This is the right side of a benchtop robot's base, 150 a year, and it ties floor, frame and gantry together; measure x from the machine's middle, y rearward from the front cross member's face, and z from the bench. Three cross members rest at z 111 and y 10, 282 and 554, each with an M6 screw at x 336 and a 6 mm dowel at x 348; a 2 mm floor lies at z 15 to 17, with M8 feet at x 340, y 70 and 520; a front corner meets it at y -12, a rear panel at y 564, and the deck's top is at z 168. A gantry column bolts to the outer face at x 383 by M6 screws at y 417 and 492, z 46 and 140, is placed by 8 mm dowels at y 417, z 66 and y 492, z 125, passes cables through at y 457 to 481, z 56 to 98, and can take a 520 N outward blow at z 529, while electrics fill the base out to x 324.

Everything but the holes runs straight from front to back, so I extrude the wall in 6063-T6, 576 long, and mill the rest. From solid, about two thirds of a 55 × 153 bar would become chips.

The web is 12 thick. The blow tips the column about its foot at z 15: 520 × 514 = 267 N m, which puts about 1 kN on each upper M6 screw. Twelve millimetres gives those threads two diameters.

Two ledges reach in to x 328, clear of the electrics. The one with its top at z 111 is 10 thick and carries the cross members' screws and dowels. The lower one is 12 thick for the feet's M8 threads, and starts at z 17 so that the floor lies flush under it. A third, short ledge closes the top at deck height.

The cable window has 5.5 corners for a common cutter. Powder coat covers the outside, with the mating places masked.

CAD program (FreeCAD, mm):

```python
"""Right wall."""

import FreeCAD as App
import Part
from FreeCAD import Vector
import math

PITCH = {3: 0.5, 4: 0.7, 5: 0.8, 6: 1.0, 8: 1.25}
CLEAR = {3: 3.4, 4: 4.5, 5: 5.5, 6: 6.6, 8: 9.0}
SUNK_HEAD = 2.24  # ISO 10642 head, in thread diameters
LEAD_IN = 0.4
PRESSED = -0.02
UP = Vector(0, 0, 1)
DOWN = Vector(0, 0, -1)
BACK = Vector(0, 1, 0)
RIGHT = Vector(1, 0, 0)
LEFT = Vector(-1, 0, 0)


def row(count, pitch, middle=0):
    return tuple(middle + (k - (count - 1) / 2) * pitch for k in range(count))


def oblong(u, v, radius):
    return [(a, b, radius) for a, b in ((u[0], v[0]), (u[1], v[0]), (u[1], v[1]), (u[0], v[1]))]


def facing(way, xs, ys, zs):
    """A grid of places, each a point and the direction out of the face."""
    xs, ys, zs = (v if isinstance(v, tuple) else (v,) for v in (xs, ys, zs))
    return [(Vector(x, y, z), way) for x in xs for y in ys for z in zs]


FOOT_H, DECK_Z, BASE_X, DECK_X, DEPTH = 15, 168, 383, 355, 564
SHEET = 2
FLOOR_Z = FOOT_H + SHEET
WEB, BEVEL, SEAM_Y = 12, 8, -12
WEB_X = BASE_X - WEB
LEDGE_X, LEDGE_Z, LEDGE_T = 328, 111, 10  # inner ledges of the side walls
SIDE_SECTION = [
    (WEB_X, FOOT_H), (BASE_X, FOOT_H, 1), (BASE_X, DECK_Z - BEVEL), (BASE_X - BEVEL, DECK_Z), (DECK_X, DECK_Z, 0.5),
    (DECK_X, DECK_Z - LEDGE_T, 0.5), (WEB_X, DECK_Z - LEDGE_T), (WEB_X, LEDGE_Z, 2), (LEDGE_X, LEDGE_Z, 1),
    (LEDGE_X, LEDGE_Z - LEDGE_T, 1), (WEB_X, LEDGE_Z - LEDGE_T, 2), (WEB_X, FLOOR_Z + WEB, 2),
    (LEDGE_X, FLOOR_Z + WEB, 1), (LEDGE_X, FLOOR_Z, 1), (WEB_X, FLOOR_Z)]
MEMBER_T = 20
MEMBERS_Y = (MEMBER_T / 2, DEPTH / 2, DEPTH - MEMBER_T / 2)  # three cross members
MEMBER_HOLES = facing(UP, 336, MEMBERS_Y, LEDGE_Z)
MEMBER_DOWELS, FRAME_DOWEL = facing(UP, 348, MEMBERS_Y, LEDGE_Z), (6, 16)
FEET = facing(DOWN, 340, (70, 520), FLOOR_Z)
FLOOR_HOLES = facing(DOWN, 350, row(4, 150, 250), FLOOR_Z)
HARNESS_Y, HARNESS_Z = (457, 481), (56, 98)  # window from the base into each column
CORNER_TOP_HOLE = facing(UP, 366, 28, DECK_Z)
TONGUE_HOLES = facing(LEFT, WEB_X, 50, (128, 147))
REAR_WALL_HOLES = facing(BACK, BASE_X - WEB / 2, DEPTH, (40, 140))
WALL_EARTH = facing(UP, 340, 515, LEDGE_Z)
COLUMN_HOLES = facing(RIGHT, BASE_X, (417, 492), (46, 140))
COLUMN_DOWELS, COLUMN_DOWEL = facing(RIGHT, BASE_X, 417, 66) + facing(RIGHT, BASE_X, 492, 125), (8, 20)  # the wall is masked under the column, metal on metal


def outline(corners):
    """A face through corners (point, radius); the rounded corners are square."""
    edges, ends = [], []
    for k, (p, radius) in enumerate(corners):
        back = (corners[k - 1][0] - p).normalize()
        ahead = (corners[(k + 1) % len(corners)][0] - p).normalize()
        start, end = p + back * radius, p + ahead * radius
        arc = None
        if radius:
            middle = p + (back + ahead) * (radius * (1 - math.sqrt(0.5)))
            arc = Part.Arc(start, middle, end).toShape()
        ends.append((start, end, arc))
    for k, (start, end, arc) in enumerate(ends):
        edges.append(Part.LineSegment(ends[k - 1][1], start).toShape())
        if arc:
            edges.append(arc)
    return Part.Face(Part.Wire(edges))


def prism(points, axis, span):
    """An outline of (u, v) or (u, v, radius) extruded along X (drawn in y, z) or Y (in x, z)."""
    corners = []
    for p in points:
        at = Vector(span[0], p[0], p[1]) if axis == "X" else Vector(p[0], span[0], p[1])
        corners.append((at, p[2] if len(p) == 3 else 0))
    way = {"X": Vector(1, 0, 0), "Y": Vector(0, 1, 0)}[axis]
    return outline(corners).extrude(way * (span[1] - span[0]))


def turned(profile, places):
    """Cylinders and cones through a profile of (diameter, depth), sunk into each place."""
    tools = []
    for point, way in places:
        for (d1, top), (d2, bottom) in zip(profile, profile[1:]):
            if bottom == top:
                continue
            at = point - way * top
            if d1 == d2:
                tools.append(Part.makeCylinder(d1 / 2, bottom - top, at, way * -1))
            else:
                tools.append(Part.makeCone(d1 / 2, d2 / 2, bottom - top, at, way * -1))
    return tools


def seat(places, d, depth):
    """A bore with a lead-in chamfer."""
    return turned([(d + 2 * LEAD_IN, 0), (d, LEAD_IN), (d, depth)], places)


def tap(places, m, depth, through=False):
    """A metric thread; a blind one has its tap drill and the drill's point under it."""
    core, drilled = m - PITCH[m], depth + 2 * PITCH[m]
    blind = [(core, depth), (core, drilled), (0, drilled + 0.3 * core)]
    return turned([(m, 0), (m, depth)] + ([] if through else blind), places)


def countersink(places, m, depth):
    rim = SUNK_HEAD * m
    return turned([(rim, 0), (CLEAR[m], (rim - CLEAR[m]) / 2), (CLEAR[m], depth)], places)


def make_right_wall():
    wall = prism(SIDE_SECTION, "Y", (SEAM_Y, DEPTH))
    wall = wall.cut(prism(oblong(HARNESS_Y, HARNESS_Z, 5.5), "X", (WEB_X, BASE_X)))
    holes = tap(COLUMN_HOLES, 6, WEB, through=True)
    holes += seat(COLUMN_DOWELS, COLUMN_DOWEL[0] + PRESSED, WEB)
    holes += seat(MEMBER_DOWELS, FRAME_DOWEL[0] + PRESSED, LEDGE_T)
    holes += tap(WALL_EARTH, 4, LEDGE_T, through=True)
    holes += tap(MEMBER_HOLES, 6, LEDGE_T, through=True)
    holes += tap(FEET, 8, WEB, through=True)
    holes += tap(FLOOR_HOLES, 4, WEB, through=True)
    holes += tap(REAR_WALL_HOLES, 4, 10)
    holes += tap(TONGUE_HOLES, 4, 8.2)
    holes += countersink(CORNER_TOP_HOLE, 4, LEDGE_T)
    return wall.cut(holes)


result = make_right_wall()
Part.show(result)
```
